In a supply terminal, this piece takes current from the clamped wire to a transformer lead. Datum: the screw's axis, at the height where the screw tip stands on the piece.

- **Clamp:** an M3 screw presses down at 0.5 Nm, about 830 N. A cage, 4 mm wide inside and 5.4 mm deep, pulls a wire of up to 4 mm² up against the piece from below. The wire comes from the front and must be stopped about 4 mm behind the axis.
- **Housing:** a plastic slot, 5.4 mm wide and 1 mm deep, from 2.8 to 5.8 mm below datum and 4 to 5 mm behind it. The piece is pushed in from below and must stay put.
- **Lead:** bare copper, 2.12 mm thick, standing upright 1.5 mm in front of the axis. It is soldered about 16 mm below datum and must hold itself during soldering.

Current is 10 A continuous. 40,000 a year.

One strip can do all of it: a tongue under the screw, a leg down the back and a fork at the bottom. Brass C260, 0.8 mm thick, conducts, bends and has some spring. It is stamped, bent and tinned for soldering.

The tongue is 3.8 mm wide to pass through the 4 mm cage. Its section of 3 mm² carries 10 A at 3.3 A/mm². Two ridges, 0.2 mm high, are pressed out of its underside to bite into the wire. The leg turns down 4.2 mm behind the axis and so stops the wire.

At slot height the strip widens to 5.8 mm with three barbs per side. In a 5.4 mm slot each bites 0.2 mm into the plastic.

The fork's mouth narrows to 2.02 mm before a 2.22 mm seat. The 2.12 mm lead clicks in from the front and stays there while it is soldered.

The part in FreeCAD (millimetres):

```python
"""Input bar."""

import math

import FreeCAD as App
import Part
from FreeCAD import Vector

STRIP_T, STRIP_R = 0.8, 0.8
PITCH = 7.5
WIRE = 2.12
CAGE_L = 5.4
BAR_W, LEG_Y, RIDGE_L, RIDGE_W, RIDGE_H, RIDGE_Y = 3.8, 4.2, 2.2, 1, 0.2, 1.4
FORK_W, FORK_Y, FORK_Z, PRONG_L = 5, -1.5, -16, 2.8
GRIP_W = 5.8
GRIP_Z = -2.8
GRIP_H = 3
BARB = 0.3
TEETH = 3
GRIP_END = GRIP_Z - GRIP_H

X, Y, Z = Vector(1, 0, 0), Vector(0, 1, 0), Vector(0, 0, 1)


def both_sides(half):
    """A symmetric outline from its right half."""
    return half + [(-u, *rest) for u, *rest in reversed(half) if u]


def outline(corners, origin, x_dir, y_dir):
    """A face through corners (u, v) or (u, v, radius)."""
    points = [origin + x_dir * c[0] + y_dir * c[1] for c in corners]
    bends = []
    for i, (point, corner) in enumerate(zip(points, corners)):
        if len(corner) == 2:
            bends.append([point])
            continue
        radius = corner[2]
        back = (points[i - 1] - point).normalize()
        ahead = (points[(i + 1) % len(points)] - point).normalize()
        angle = back.getAngle(ahead) / 2
        length = radius / math.tan(angle)
        middle = point + (back + ahead).normalize() * (radius / math.sin(angle) - radius)
        bends.append([point + back * length, middle, point + ahead * length])
    edges = []
    for i, bend in enumerate(bends):
        edges.append(Part.LineSegment(bends[i - 1][-1], bend[0]).toShape())
        if len(bend) == 3:
            edges.append(Part.Arc(*bend).toShape())
    return Part.Face(Part.Wire(edges))


def pad(width, y0, y1, z0, z1):
    """A rectangular pad or pocket that starts at z0 and narrows at 45 degrees toward z1."""
    sections = []
    for z, inset in ((z0, 0), (z1, abs(z1 - z0))):
        x, low, high = width / 2 - inset, y0 + inset, y1 - inset
        sections.append(Part.makePolygon([Vector(-x, low, z), Vector(x, low, z), Vector(x, high, z),
                                          Vector(-x, high, z), Vector(-x, low, z)]))
    return Part.makeLoft(sections, True, True)


def teeth(width):
    """Corners of the barbs that bite into the housing, up the right edge of a strip."""
    x, step = width / 2, GRIP_H / TEETH
    levels = [GRIP_END + i * step for i in range(TEETH)]
    return [corner for z in levels for corner in ((x, z), (x, z + step / 2), (x - BARB, z + step))]


def shoulders(tip):
    """Corners of a bar from its right shoulder over the tongue to its left one."""
    return both_sides(teeth(GRIP_W) + [(BAR_W / 2, GRIP_Z), (BAR_W / 2, tip)])


def fork(u):
    """Corners of the solder fork from above, from the left edge of a leg at u to its right one; the wire clicks in between the prongs."""
    end, seat, root = FORK_Y - PRONG_L, WIRE / 2 + 0.05, LEG_Y - 2 * STRIP_R
    prong = [(FORK_W / 2, root - 1.6), (FORK_W / 2, end, 0.4), (seat + 0.2, end), (seat - 0.1, end + 0.8), (seat, FORK_Y - 0.5),
             (seat, FORK_Y + seat, 1)]
    return [(u - BAR_W / 2, root), *both_sides(prong)[::-1], (u + BAR_W / 2, root)]


u = 0

left, right, root = u - BAR_W / 2, u + BAR_W / 2, fork(u)[0][1]
outer, outer_r = LEG_Y + STRIP_T, STRIP_R + STRIP_T
section = [(-CAGE_L / 2, 0), (outer, 0, outer_r), (outer, FORK_Z, outer_r), (root, FORK_Z),
           (root, FORK_Z + STRIP_T), (LEG_Y, FORK_Z + STRIP_T, STRIP_R), (LEG_Y, -STRIP_T, STRIP_R), (-CAGE_L / 2, -STRIP_T)]
leg = [(left, GRIP_END - 0.5), (left, FORK_Z), (right, FORK_Z), (right, GRIP_END - 0.5)]

strip = outline(section, X * -PITCH, Y, Z).extrude(X * (2 * PITCH))
strip = strip.common(outline(shoulders(0) + leg, Y * -PITCH, X, Z).extrude(Y * (2 * PITCH)))
strip = strip.fuse(outline(fork(u), Z * FORK_Z, X, Y).extrude(Z * STRIP_T)).removeSplitter()
for at in (-RIDGE_Y, RIDGE_Y):
    ridge = (RIDGE_L + 2 * RIDGE_H, at - RIDGE_W / 2 - RIDGE_H, at + RIDGE_W / 2 + RIDGE_H)
    strip = strip.fuse(pad(*ridge, -STRIP_T, -STRIP_T - RIDGE_H))
    strip = strip.cut(pad(*ridge, 0, -RIDGE_H))

result = strip.removeSplitter()
Part.show(result)
```
